This piece holds one gearmotor of a classroom robot and carries the body above it.
- Datum: wheel axle and the gearmotor's outer face. X runs towards the motor.
- Gearmotor case: X = -11 to 31, 22.7 high, centred on the axle, 14.8 deep. On the face, bosses 3 high: 8.4 across at X = 0 and 4.6 at X = 11.25. Holes for 2 mm tapping screws at X = 20.5, 7.9 above and below the axle.
- Base plate 16.5 below the axle, tray 16.5 above. Both have 3.2 holes in a row 7 inboard of the face: base every 5 mm from X = -25 to 25, tray at -5 and 20.
- On top, one more M3 thread at X = 35, which the robot's own screws leave free.
- The wheel hub turns 3.7 outboard of the face.
- Load: 52 N up at the wheel, 12.3 outboard of the face.
- Pupils take it apart often.
- 12,000 a year.

The wheel pushes up 19.3 mm outboard of the screw row, a moment of 52 × 19.3 = 1,000 N·mm. Tied to base and tray 33 mm apart, the mount turns it into a pair of about 30 N, which two plates take easily. So it fills the whole height and is the post as well.

It is a channel with 4.2 mm top and bottom and a 3.3 mm side wall. The gearmotor slides in from the inboard side and its bosses fit holes in the wall. The wall ends 0.4 mm short of the hub. Three narrow ribs above and below bear on the case, so only they need an exact size.

Polypropylene gives a little round a tight case and doesn't crack. Its threads would wear, so holes for M3 brass inserts are moulded in. Two pips underneath drop into base holes and set the angle before any screw goes in. A slide forms the channel.

CAD program (CadQuery, mm):

```python
"""Motor mount. A channel round the gearmotor; it is also the post between base plate and tray.
X and Y start at the wheel axle, with Y up. Z runs outboard, and the gearmotor's outer face is at Z = 14."""

import math
import cadquery as cq

GRID = 5
KIT_HOLE = 3.2  # passes M3
POST_H = 33  # from base plate to tray
TAPPER_HOLE = 2.2
FINE_DRAFT = 0.6
CASE_H = 22.7
CASE_T = 14
MODULE = 0.5
T15 = (15, 0.2, 1.05)
T30 = (30, -0.2, 1.05)
PIN_X = MODULE * (T15[0] + T30[0]) / 2
SHAFT_BOSS_D = 8.4
PIN_BOSS_D = 4.6
MOUNT_SCREWS = ((20.5, 7.9), (20.5, -7.9))
MOUNT_Z = (-1, CASE_T, 17.3)  # open side, seat of the gearmotor, outside
MOUNT_X, MOUNT_PLATE_T = (-10.3, 30.5), 4.2
MOUNT_RIBS, MOUNT_RIB_W = (0, 12, 29.5), 3.4
TAB_TIP, TAB_Z = 39, 10.5
INSERT_Z = 7
INSERT_D = 4
TOP_INSERTS, BOTTOM_INSERTS = (35, 20, -5), (25, -5)
MOUNT_PIPS, PIP_D, PIP_H = (0, 4 * GRID), KIT_HOLE - 0.15, 2  # they stand in two holes of the base plate


def rod(plane, d, h, at=((0, 0),), draft=FINE_DRAFT):
    """A boss or hole of d at the workplane that narrows along its normal by the draft."""
    cone = cq.Solid.makeCone(d / 2, d / 2 - h * math.tan(math.radians(draft)), h)
    return plane.pushPoints(at).eachpoint(lambda loc: cone.moved(loc), True)


def panel(w, l, corner):
    return cq.Sketch().rect(w, l).vertices().fillet(corner)


def mount_channel(ribs=MOUNT_RIBS, reach=0):
    """The room for the gearmotor, between ribs that bear on its case."""
    x0, seat = MOUNT_X[0], MOUNT_Z[1]
    depth = seat - MOUNT_Z[0] + reach
    y = POST_H / 2 - MOUNT_PLATE_T
    y_open = y + depth * math.tan(math.radians(FINE_DRAFT))
    channel = (
        cq.Workplane("YZ", origin=(x0 - 1, 0, 0))
        .polyline([(-y, seat), (-y_open, seat - depth), (y_open, seat - depth), (y, seat)])
        .close()
        .extrude(TAB_TIP - x0 + 2)
        .edges("|X and >Z")
        .fillet(0.8)
    )
    rib_tools = (
        cq.Workplane("XY", origin=(0, 0, seat))
        .workplane(invert=True)
        .pushPoints([(x, s * (CASE_H / 2 + 2)) for x in ribs for s in (1, -1)])
        .rect(MOUNT_RIB_W, 4)
        .extrude(depth, taper=FINE_DRAFT)
    )
    return channel.cut(rib_tools)


def mount_holes():
    """For the gearmotor's two bosses and two screws."""
    _, seat, outside = MOUNT_Z
    plane = cq.Workplane("XY", origin=(0, 0, seat))
    h = outside - seat
    return (
        rod(plane, SHAFT_BOSS_D + 0.2, h)
        .union(rod(plane, SHAFT_BOSS_D + 0.8, 0.4, draft=45))
        .union(rod(plane, PIN_BOSS_D + 0.3, h, [(PIN_X, 0)]))
        .union(rod(plane, TAPPER_HOLE + 0.1, h, MOUNT_SCREWS))
    )


top, (x0, x1), (z0, _, z1) = POST_H / 2, MOUNT_X, MOUNT_Z

part = (
    cq.Workplane("ZX", origin=((x0 + x1) / 2, 0, (z0 + z1) / 2))
    .placeSketch(panel(z1 - z0, x1 - x0, 0.8))
    .extrude(top, taper=FINE_DRAFT)
    .mirror("XZ", union=True)
)
tab = (
    cq.Workplane("ZX", origin=((x1 + TAB_TIP) / 2 - 2, top - MOUNT_PLATE_T, (z0 + TAB_Z) / 2 + 0.15))
    .placeSketch(panel(TAB_Z - z0 - 0.3, TAB_TIP - x1 + 4, 1.5))
    .extrude(MOUNT_PLATE_T, taper=FINE_DRAFT)
)
part = part.union(tab).cut(mount_channel(reach=1)).cut(mount_holes())

top_seat = cq.Workplane("XZ", origin=(0, top, INSERT_Z))
bottom_seat = cq.Workplane("ZX", origin=(0, -top, INSERT_Z))
part = part.cut(rod(top_seat, INSERT_D, MOUNT_PLATE_T + 0.2, [(x, 0) for x in TOP_INSERTS]))
part = part.cut(rod(bottom_seat, INSERT_D, MOUNT_PLATE_T + 0.2, [(0, x) for x in BOTTOM_INSERTS]))

pip_plane = cq.Workplane("XZ", origin=(0, -top, INSERT_Z))
part = part.union(rod(pip_plane, PIP_D, PIP_H, [(x, 0) for x in MOUNT_PIPS]))
part = part.faces("<Y").edges().chamfer(0.5)

result = part
```
